Background: each stator tooth of a small servo motor is wound separately. An insulator at each end of the stack carries the wire over the iron's edge. One design serves both ends, so 480,000 are needed a year.

Measured from the motor's axis and the stack's end face:
- The tooth is 2.8 wide, between radii 12.1 and 16; the iron has a 1.2 hole at radius 17.2.
- Slot insulation of 0.15 stands 1.5 out of the stack on both sides of the tooth.
- The coil, 0.315 wire, builds up 1.5 at the bore side and 2.5 at the outside, and must not slip off.
- Two 0.8 pins with knurled feet, for the coil's ends, stand at radius 16.8, 1.5 either side of the centre line. The wire wraps round each pin's base are 0.6 high.
- A circuit board lies 4.3 above the stack.
- Free space runs from 22.4 to 36.4 across.
- Class F heat; soldering at the pins; potted afterwards.

The part must insulate, guide wire and hold pins during soldering, in a very large number. Injection-moulded PBT-GF30 does this in one piece, parted at the face that lies on the stack.

A cap 2.8 mm wide and 1.5 mm high covers the tooth between the two slot insulations and ends level with them. Its R0.6 edges are nearly twice the wire's diameter, so the wire isn't kinked. At the bore a cheek 3 mm high matches the cap plus the coil's 1.5 mm. At the outside a block 7 mm wide and 3.5 mm high backs all but the coil's top 0.5 mm.

The block has two holes of 0.792 mm, 2 mm deep, for the 0.8 mm pins. The pins' knurled feet bite into the plastic and hold them, since a moulded hole scatters by more than the 0.008 mm of interference. Between them a post 0.8 mm high carries the board at 4.3 mm. That clears the 0.6 mm wire wraps, and the coil's top at 1.5 + 2.5 = 4.0 mm.

A 1.1 mm peg, 1.4 mm long, drops into the iron and places the part until the coil traps it.

The block, the cheek and the peg have 0.5° of draft, narrowing toward their tips; straight, the 3 mm cheek and the peg would drag in the mould. The draft takes 0.03 mm off each side of the cheek at its top, and leaves the peg 1.075 mm at its tip. The cap's sides and the post are straight for less than 1 mm. The pin holes stay straight too, so that the knurls bite over their whole depth; the mould's core pins for them are polished lengthwise.

The part in FreeCAD (millimetres):

```python
"""End insulator. One end of one tooth: a cap between the liners, a cheek at the bore, a block for the pins. Origin: on the axis, in the stack's face."""

import math

import FreeCAD as App
import Part
from FreeCAD import Vector

FRAME = 40
HALF = FRAME / 2
DRAFT = 1
TOOTH_W = 2.8
SHOE_BACK = 12.1
SLOT_FLOOR = 16
PEG_AT = 17.2
PEG_D = 1.1
PEG_TIP_D = 1.075  # 0.5 degrees of draft, as on cheek and block
PEG_L = 1.4
CAP_T, CAP_R = 1.5, 0.6
INSULATOR_D, INSULATOR_BORE, CHEEK_H, CHEEK_W = 35.8, 22.6, 3, 5.2
BLOCK_W, BLOCK_H, POST_D, POST_H = 7, 3.5, 1.2, 0.8
PIN_D = 0.8
PIN_SUNK = 2
PIN_GRIP = 0.008
PIN_OUT = 16.8
PIN_SIDE = 1.5


def inset(height):
    """How far a drafted wall leans in over its height."""
    return height * math.tan(math.radians(DRAFT / 2))


def drafted_block(x, length, width, height):
    """A block from x outwards, centred on y, with all four walls drafted."""
    wires = []
    for z, d in ((0, 0), (height, inset(height))):
        x0, x1, y = x + d, x + length - d, width / 2 - d
        wires.append(Part.makePolygon([
            Vector(x0, -y, z), Vector(x1, -y, z), Vector(x1, y, z), Vector(x0, y, z), Vector(x0, -y, z),
        ]))
    return Part.makeLoft(wires, True, True)


def axis_cone(r1, r2, height):
    """A cone on the axis, its seam on the side away from the tooth."""
    return Part.makeCone(r1, r2, height).rotated(Vector(0, 0, 0), Vector(0, 0, 1), 180)


def tooth_pins():
    """Places of a coil's start and end pin, looking down on the stack's end face."""
    return [Vector(PIN_OUT, side, 0) for side in (-PIN_SIDE, PIN_SIDE)]


side, lap = TOOTH_W / 2, 0.3
cap = Part.makeBox(SLOT_FLOOR - SHOE_BACK + 2 * lap, TOOTH_W, CAP_T, Vector(SHOE_BACK - lap, -side, 0))
cap = cap.makeFillet(CAP_R, [
    e for e in cap.Edges
    if abs(e.CenterOfMass.z - CAP_T) < 1e-4 and abs(abs(e.CenterOfMass.y) - side) < 1e-4
])

bore = INSULATOR_BORE / 2
cheek = drafted_block(0, SHOE_BACK, CHEEK_W, CHEEK_H)
cheek = cheek.cut(axis_cone(bore, bore + inset(CHEEK_H), CHEEK_H))

rim = INSULATOR_D / 2
block = drafted_block(SLOT_FLOOR, HALF, BLOCK_W, BLOCK_H)
block = block.common(axis_cone(rim, rim - inset(BLOCK_H), BLOCK_H))

post = Part.makeCylinder(POST_D / 2, POST_H, Vector(PIN_OUT, 0, BLOCK_H))
peg = Part.makeCone(PEG_TIP_D / 2, PEG_D / 2, PEG_L, Vector(PEG_AT, 0, -PEG_L))

insulator = cap.multiFuse([cheek, block, post, peg]).removeSplitter()
for pin in tooth_pins():
    hole = Part.makeCylinder((PIN_D - PIN_GRIP) / 2, PIN_SUNK, pin + Vector(0, 0, BLOCK_H - PIN_SUNK))
    insulator = insulator.cut(hole)

result = insulator
Part.show(result)
```
